We need the bottom of a welded steel water tank for a waterjet cutting machine, 120 a year. It fills the space between the walls, 2,294 mm from front to rear and 3,534 mm across, and is welded to them watertight. Below it, tubes run from front to rear with their tops level. Measured across from the tank's middle they are centred at 0, ±420, ±860, ±1,290 and ±1,717 mm; the pair at ±420 is 200 mm wide and the others 100. Above it stand 0.75 m of water with settled garnet, and the table's legs. Those that stand mostly between tubes are thin upright plates 300 mm long across the tank, each pressing with up to 8 kN. The sludge is dug out with shovels.

The outline is given, so the real choice is thickness. The widest clear gap between tubes is 330 mm. Water alone bends a strip across it very little; a table leg decides. Its 8 kN over 300 mm is 27 N/mm, which gives 27 x 330²/12 = 0.245 kN m with held ends. If a strip as wide as the gap shares that, 8 mm plate sees about 70 MPa, while 4 mm would see about 280 MPa, above the yield point of S235. I take 8 mm.

The floor is one laser-cut rectangle, which fits on plate 2,500 mm wide. So there is no seam under the sludge, and the only watertight welds are those round the edge. It has no holes: the drains go through the walls, and everything that stands on the floor is welded to it or rests on it.

The model, in build123d:

```python
"""Tank floor."""

from functools import cache
from build123d import *

PLATE = 8
TANK_DEPTH, TANK_HALF = 2400, 1775
TANK_INSIDE = TANK_HALF - PLATE
FLOOR_Z = 150
TOE_X = 90
FLOOR_X = (TOE_X + PLATE, TANK_DEPTH - PLATE)


def block(x0, x1, y0, y1, z0, z1, mode=Mode.ADD):
    with Locations(((x0 + x1) / 2, (y0 + y1) / 2, (z0 + z1) / 2)):
        Box(abs(x1 - x0), abs(y1 - y0), abs(z1 - z0), mode=mode)


@cache
def make_tank_floor():
    with BuildPart() as floor:
        block(*FLOOR_X, -TANK_INSIDE, TANK_INSIDE, FLOOR_Z, FLOOR_Z + PLATE)
    return floor.part


result = make_tank_floor()
```
